A valve box rides on a robot's elbow; its lower half exists, and this is the upper one. Origin: centre of the lower half's rim, x along its length, z up.
1. The rim is 171 × 105 mm outside with 12 mm corners. A rib, 7 mm wide and 2 mm proud, stands on the side at y -52.5, centred at x -75. A 5 mm steel plate stands along the side at x +85.5, with its near face at x 89.5, and reaches from its bend at z -95 up to z 89.
2. Two pillars end at z 86, at (-61.5, 0.5) and (62.5, -12.5), each with an M5 thread.
3. A 24 mm hose leaves through the side at y +52.5, at x 50.5, z 29. Its fitting has an M32 thread 10 mm long and a 5 mm lock nut, and the hose tugs at it.
4. Oil drips and dust fall from above; spent air leaves through the floor.
5. 3,000 a year, opened for valve repairs.

Drips from above decide the joint. The lid carries a skirt that hangs 4 mm over the lower half's rim, with 0.31 mm of play at the rim and 0.55 mm at the skirt's lower edge, and follows the rib as well. Oil runs past the seam, and the skirt also locates the lid. It stands out 3.4 mm from the rim, which leaves 0.6 mm to the steel plate; with the lid pushed over by its play, 0.3 mm is left. That is too little: a bend 1° out of square brings the plate 1.6 mm nearer at the skirt's lower edge, 91 mm above the bend. The skirt must be about 1.5 mm thick instead of 3 and stand out only 2 mm; with the lid pushed over, 1.7 mm is then left.

The volume supports a mould, so I take ABS with 3 mm walls and 1.5° of draft. The lid is 89 mm high above the rim, which puts the inside of its roof right on the pillars at 86. Two M5 screws through 6 mm holes then clamp it there without bending the roof. Its top edge is rounded by 6 mm.

The hose hole is 32.5 mm and is drilled after moulding, which saves a side slide in the tool. A 3 mm wall and the 5 mm nut fit within the fitting's 10 mm of thread. At z 29 the hole sits well above the thick band at the rim, so the fitting's hexagon lies flat on the outside.

The model, in CadQuery:

```python
"""Box lid. The brief's origin, the centre of the lower half's rim, lies at (37.5, -87.5, 237) here; the axes point the same way."""

import cadquery as cq

DRAFT = 2

HOSE_THREAD = 32

BOX_WALL = 3
BOX_DRAFT = 1.5
BOX_SEAM = 237
BOX_TOP = 326
BOX_SKIRT = 4
BOX_NEAR = -140
BOX_FAR = -35
# Outlines: u0, v0, u1, v1, corner radius
BOX_OUTLINE, BOX_RIB = (-48, BOX_NEAR, 123, BOX_FAR, 12), (-41, BOX_NEAR - 2, -34, BOX_NEAR + 8, 3)
PILLARS = [(-24, -87), (100, -100)]
HOSE_AT = (88, 266)


def drafted(outline, low, high, by=0, draft=DRAFT):
    """A body that has the outline, grown by that much, at low and draws from it up to high."""
    u0, v0, u1, v1, r = outline
    section = cq.Sketch().rect(u1 - u0 + 2 * by, v1 - v0 + 2 * by).vertices().fillet(r + by)
    return (
        cq.Workplane("XY", origin=((u0 + u1) / 2, (v0 + v1) / 2, low))
        .placeSketch(section)
        .extrude(high - low, taper=draft)
    )


rim = BOX_SEAM - BOX_SKIRT

# Outside, with a rib near its front corner
outside = drafted(BOX_OUTLINE, BOX_SEAM, BOX_TOP, draft=BOX_DRAFT).faces(">Z").edges().fillet(6)
outside = outside.union(drafted(BOX_RIB, BOX_SEAM, BOX_TOP - 6, draft=BOX_DRAFT))
for outline in (BOX_OUTLINE, BOX_RIB):
    outside = outside.union(drafted(outline, rim, BOX_SEAM + BOX_WALL, by=3.4))

# Room, and the recess in the skirt that takes the lower half's rim
room = (
    drafted(BOX_OUTLINE, BOX_SEAM, BOX_TOP - BOX_WALL, by=-BOX_WALL, draft=BOX_DRAFT)
    .faces(">Z").edges().fillet(3)
)
lid = outside.cut(room)
for outline in (BOX_OUTLINE, BOX_RIB):
    lid = lid.cut(drafted(outline, rim, BOX_SEAM, by=0.45))

# Holes for the pillars' screws and for the hose
pillar_holes = (
    cq.Workplane("XY", origin=(0, 0, BOX_TOP - BOX_WALL))
    .pushPoints(PILLARS)
    .circle(6 / 2)
    .extrude(BOX_WALL)
)
hose_hole = (
    cq.Workplane("XZ", origin=(HOSE_AT[0], BOX_FAR, HOSE_AT[1]))
    .circle((HOSE_THREAD + 0.5) / 2)
    .extrude(6)
)

result = lid.cut(pillar_holes).cut(hose_hole)
```
